- The load-bearing floor inside a serving robot's tray, between an outer plastic pan and a washable liner.
- Datum: middle of the carrier's underside; x forward, y left, z up.
- Two support bars lie under it at y = ±197, x from -165 to 15, with M4 threads at x = -155 and 5.
- The pan is screwed on from below with M3 at (±200, ±150). Its ribs, some 70 mm apart each way, are glued to the carrier's underside with elastic adhesive, as are the bars. Its sides stand 426.7 mm apart, its ends 510 mm, and its inside corners have a radius of 57.5 mm.
- The liner rests on top and has a moulding mark under its middle, up to 8 mm across. Its side flanges pass over at z = 47.5 for x from -118 to -12, and slope down to 13.5 at x = 178 and at x = -202.
- Loads: 13 kg spread over the floor, with a hand pressing 150 N at x = 240.
- 9,000 a year.

Ahead of the support bars only the plastic pan backs the carrier, and the sums along the tray leave it out. At x = 15 the hand and the payload bend it by about 40 N m. A flat 1.5 mm sheet would see some 250 MPa, above the roughly 190 MPa yield of 5052-H32. So both sides are bent up into cheeks that act as beams, and the stress there falls to about 27 MPa.

The cheeks follow the liner's flanges: at most 45.8 mm high beside the support bars, 40.5 mm at x = 15 and 12.8 mm at the front. The peak is near x = 168, where they are lowest: about 75 MPa. A hand at one corner could nearly double that on one cheek, still below yield.

Across the tray the sheet does need the pan. On its own, a strip 200 mm wide between the cheeks would see some 210 MPa under the hand, above yield, and sag about 60 mm. Glued to the ribs, it works as a sandwich with the pan's floor, so the screws alone are not enough.

At 9,000 a year a blanking die pays, and the cheeks are then bent on a brake. The die also draws four collars that give the M3 screws 2.8 mm of thread, and pierces a 10 mm hole that clears the liner's moulding mark.

CAD program (CadQuery, mm):

```python
"""Tray carrier."""

import math
import cadquery as cq

SIDES = (1, -1)  # left, right
CLEAR = {3: 3.4, 4: 4.5, 5: 5.5, 6: 6.6, 10: 10.5}  # clearance holes by thread size
TRAY_SIZE = (520, 432)
TRAY_RIM = 26
CHEEK = ((-202, 26), (-118, 60), (-12, 60), (178, 26))  # x, z along the top of the liner's side flanges; z here and in TRAY_RIM is from the pan's underside
TRAY_FLOOR = 11  # height of the carrier's underside above the pan's
CARRIER_T = 1.5
CARRIER_HALF = 213
CHEEK_REACH = 196
LINER_T, LINER_GAP = 1.5, 0.2  # its wall, and the seam under its flange
RAIL_Y = 197
RAIL_SCREWS = (-155, 5)
TRAY_SCREWS = [(x, y) for x in (-200, 200) for y in (-150, 150)]
COLLAR_HIGH = 1.3
SPRUE_HOLE = 10


def cheek_edge():
    """x, z and corner radius along the top of the carrier's cheek, from front to rear, under the liner's flange; z is from the pan's underside."""
    _, (x1, top), (x2, _), (x3, _) = CHEEK
    edge = [(CHEEK_REACH, TRAY_RIM - 0.5, 2), (x3 - 10, TRAY_RIM - 0.5, 60), (x2 - 2, top - 1.5, 100), (x1 + 2, top - 1.5, 40), (-CHEEK_REACH, TRAY_RIM + 1, 2)]
    return [(x, z - LINER_T - LINER_GAP, r) for x, z, r in edge]


RAIL_FIXINGS = [(x, s * RAIL_Y) for x in RAIL_SCREWS for s in SIDES]


def carrier_floor(setback):
    """The floor of a tray, up to the bends; its underside is z = 0."""
    end, side = TRAY_SIZE[0] / 2 - 6, CARRIER_HALF - setback - 1.5
    floor = cq.Workplane("XY").rect(2 * end, 2 * side).extrude(CARRIER_T).edges("|Z").fillet(52)
    middle = cq.Workplane("XY").rect(2 * CHEEK_REACH, 2 * (CARRIER_HALF - setback)).extrude(CARRIER_T)
    corners = cq.selectors.BoxSelector(
        (-CHEEK_REACH - 0.5, -side - 0.5, 0), (CHEEK_REACH + 0.5, side + 0.5, CARRIER_T)
    )
    return floor.union(middle).edges("|Z").edges(corners).fillet(1)


def carrier_cheek(radius, setback):
    """The left cheek plate, a side beam, with its bend."""
    top = [(x, z - TRAY_FLOOR, r) for x, z, r in cheek_edge()]
    cheek = (
        cq.Workplane("XZ", origin=(0, CARRIER_HALF, 0))
        .polyline([(-CHEEK_REACH, setback), (CHEEK_REACH, setback), *((x, z) for x, z, _ in top)])
        .close()
        .extrude(CARRIER_T)
    )
    for x, z, r in top:
        corner = cq.selectors.NearestToPointSelector((x, CARRIER_HALF - CARRIER_T / 2, z))
        cheek = cheek.edges(corner).fillet(r)

    y, c = CARRIER_HALF - setback, math.sqrt(0.5)
    bend = (
        cq.Workplane("YZ")
        .moveTo(y, 0)
        .threePointArc((y + setback * c, setback - setback * c), (CARRIER_HALF, setback))
        .lineTo(CARRIER_HALF - CARRIER_T, setback)
        .threePointArc((y + radius * c, setback - radius * c), (y, CARRIER_T))
        .close()
        .extrude(CHEEK_REACH, both=True)
    )
    return cheek.union(bend)


radius = 2
setback = radius + CARRIER_T
cheek = carrier_cheek(radius, setback)

carrier = carrier_floor(setback).union(cheek).union(cheek.mirror("XZ"))
carrier = (
    carrier.copyWorkplane(cq.Workplane("XY"))
    .pushPoints(TRAY_SCREWS)
    .circle((3 + CARRIER_T) / 2)
    .extrude(-COLLAR_HIGH)  # drawn collars
)
carrier = (
    carrier.copyWorkplane(cq.Workplane("XY", origin=(0, 0, CARRIER_T)))
    .pushPoints(TRAY_SCREWS)
    .hole(3)
    .pushPoints(RAIL_FIXINGS)
    .hole(CLEAR[4])
    .pushPoints([(0, 0)])
    .hole(SPRUE_HOLE)
)

result = carrier
```
